- Needed: 50,000 a year, one for each inflatable toy dinosaur.
- Job: outer side of the left leg, from hip to ankle. It holds air at 400 Pa and gives the toy its thigh.
- Datum: floor, midway between the feet; x to the tail, y to the toy's right, mm.
- Top: sewn to the body's side in a plane through x = -65, z = 557 that falls 10.4° toward the tail. The body there stands out to about y = -258. Belly and tail underside are sewn onto it where they meet.
- Inner side: sewn to the inner leg panel in the plane y = -110.
- Bottom: it covers the top of the foot's cloth, which ends at z = 160. At z = 148 the foot's form runs from x = -98 to 155 and out to y = -170.
- The whole toy may be 650 wide, so stay within y = -325.

Between a narrow ankle and a wide hip the brief leaves the thigh's form open. I make it fullest at z = 420, where it reaches y = -292, well inside the limit. From there it comes in to the hip seam above and to the ankle below, so the leg reads as thigh and shank without an extra seam at the knee.

The panel is coated fabric, 0.25 mm thick, shaped over a former, because a flat cut could follow this double curve only with darts. At the thigh, 400 Pa on a radius of about 0.17 m pulls with 68 N/m, or 0.3 MPa in the cloth.

The lower edge is cut parallel to the hip seam. It therefore runs from about z = 148 in front to z = 100 behind, and always lies over the foot's cloth, by at least 11 mm. At the hip and at y = -110 the edges butt against their neighbours, with 0.1 mm left free on each side of the seam.

CAD program (CadQuery, mm):

```python
"""Left outer leg. Its origin is the brief's point x = -65, y = 0, z = 557; x runs along the hip seam, falling 10.4 degrees toward the tail, and z stands square to the seam's plane."""

import math
import cadquery as cq

CLOTH = 0.25
SEAM = 0.1  # each panel stands back so far from a butt seam; the stitches and the 6 mm allowances are not drawn
FAR = 2000
LEG = [(65, -179, 163, 1.5, 192, 0.85, -3), (105, -159, 164, 3, 185, 0.5, -3), (148, -98, 155, 4, 170, 0.15, -3),
       (196, -71, 139, 5, 184, 0, -2), (263, -109, 141, 2, 248, 0, 18), (340, -122, 179, -10, 285, 0, 26), (420, -118, 226, -16, 292, 0, 27),
       (500, -103, 264, -18, 272, 0, 27), (570, -60, 267, -16, 234, 0, 21), (630, 30, 230, -8, 178, 0, 8), (660, 105, 170, 55, 110, 0, 0)]
HIP_SEAM = (-65, 557, 10.4)
ANKLE = -408  # the seam below the hip seam
LEG_SEAM_Y = 110
RIM_Z = 31
SOLE = [(-158, -1), (-150, -128), (-60, -186), (140, -140), (160, -1)]
SOLE_R = 55


def smooth(rows, count):
    """So many rows, on smooth curves through the given ones."""
    steps = [math.dist(a, b) for a, b in zip(rows, rows[1:])]
    rates = [[(v - u) / h for u, v in zip(a, b)] for a, b, h in zip(rows, rows[1:], steps)]
    slopes = [[(p * k + q * h) / (h + k) for p, q in zip(a, b)] for a, b, h, k in zip(rates, rates[1:], steps, steps[1:])]
    first, last = ([1.5 * r - 0.5 * s for r, s in zip(rates[k], slopes[k])] for k in (0, -1))
    slopes = [first, *slopes, last]
    out = []
    for i in range(count):
        s = i * len(steps) / (count - 1)
        k = min(int(s), len(steps) - 1)
        t, h = s - k, steps[k]
        out.append([(1 + 2 * t) * (1 - t) ** 2 * a + t * (1 - t) ** 2 * h * p + t * t * (3 - 2 * t) * b + t * t * (t - 1) * h * q
                    for a, b, p, q in zip(rows[k], rows[k + 1], slopes[k], slopes[k + 1])])
    return out


def around(count, full=0.0):
    """Points round a unit circle; full pushes its four shoulders out."""
    turns = [(k + 0.5) * 2 * math.pi / count for k in range(count)]
    return [((1 + full * math.sin(2 * t) ** 2) * math.cos(t), (1 + full * math.sin(2 * t) ** 2) * math.sin(t)) for t in turns]


def sole_outline():
    """The left sole's face."""
    plan = cq.Face.makeFromWires(cq.Wire.makePolygon([cq.Vector(x, y, 0) for x, y in SOLE], close=True))
    return plan.fillet2D(SOLE_R, plan.Vertices())


def sole_ring(sole, box):
    """Points round the sole, brought to a box from -1 to 1."""
    middle = cq.Vector(box.center.x, box.center.y, 0)
    rays = [cq.Edge.makeLine(middle, middle + cq.Vector(u * box.xlen, v * box.ylen, 0)) for u, v in around(48)]
    points = [ray.intersect(sole).Edges()[0].endPoint() - middle for ray in rays]
    return [(p.x * 2 / box.xlen, p.y * 2 / box.ylen) for p in points]


def leg_ring(outline, z, x0, x1, y0, y1, keep, lead):
    blend = [(u + keep * (p - u), v + keep * (q - v)) for (p, q), (u, v) in zip(outline, around(48, 0.03))]
    return [cq.Vector((x0 + x1 + u * (x1 - x0)) / 2 + lead * v, (v * (y1 - y0) - y0 - y1) / 2, z) for u, v in blend]


def leg_rings():
    sole = sole_outline()
    box = sole.outerWire().BoundingBox()
    outline = sole_ring(sole, box)
    feet = [(RIM_Z - drop, box.xmin + drop / 3, box.xmax - drop / 4, -box.ymax, -box.ymin - drop / 5, 1, 0) for drop in (20, 0)]
    return [leg_ring(outline, *row) for row in smooth(feet + LEG, 25)]


def grown(rings, grow):
    """The rings moved out square to the surface that they span. The first and the last stay flat."""
    out, last = [], len(rings) - 1
    middles = [sum(ring, cq.Vector(0, 0, 0)) * (1 / len(ring)) for ring in rings]
    for i, ring in enumerate(rings):
        before, after, moved = rings[max(i - 1, 0)], rings[min(i + 1, last)], []
        for k, p in enumerate(ring):
            normal = (ring[(k + 1) % len(ring)] - ring[k - 1]).cross(after[k] - before[k]).normalized()
            normal = normal * math.copysign(1, normal.dot(p - middles[i]))
            if i in (0, last):
                end = (ring[0] - middles[i]).cross(ring[len(ring) // 4] - middles[i]).normalized()
                end = end * math.copysign(1, end.dot(middles[i] - middles[1 if i == 0 else -2]))
                lean = normal.dot(end)
                normal = end + (normal - end * lean) * (1 / (1 + lean))
            moved.append(p + normal * grow)
        out.append(moved)
    return out


def loop(ring):
    """A smooth closed wire through the points, in four quarters."""
    count, quarter = len(ring), len(ring) // 4

    def way(k):
        return ((ring[(k + 1) % count] - ring[k - 1]) * 8 - (ring[(k + 2) % count] - ring[k - 2])) * (1 / 12)

    return cq.Wire.assembleEdges([
        cq.Edge.makeSpline((ring + ring)[k:k + quarter + 1], tangents=[way(k), way((k + quarter) % count)],
                           parameters=list(range(quarter + 1)), scale=False)
        for k in range(0, count, quarter)])


def seam_frame(x, z, fall):
    return cq.Location(cq.Vector(x, 0, z), cq.Vector(0, 1, 0), fall)


def window(more=0.0):
    """The room between the panel's seams."""
    low = (-FAR, -FAR, ANKLE + SEAM - more)
    high = (FAR, -LEG_SEAM_Y - SEAM + more, -SEAM + more)
    return cq.Workplane("XY", origin=low).box(*(b - a for a, b in zip(low, high)), centered=False)


def filled(rings, cloth, more=0.0):
    """What the panel encloses, in its own frame, with so much of its cloth."""
    leg = cq.Solid.makeLoft([loop(ring) for ring in grown(rings, cloth)])
    leg = leg.moved(seam_frame(*HIP_SEAM).inverse)
    return cq.Workplane(obj=leg).intersect(window(more), clean=False)


# A panel of cloth as the air holds it
rings = leg_rings()
result = filled(rings, CLOTH).cut(filled(rings, 0, more=2), clean=False)
```
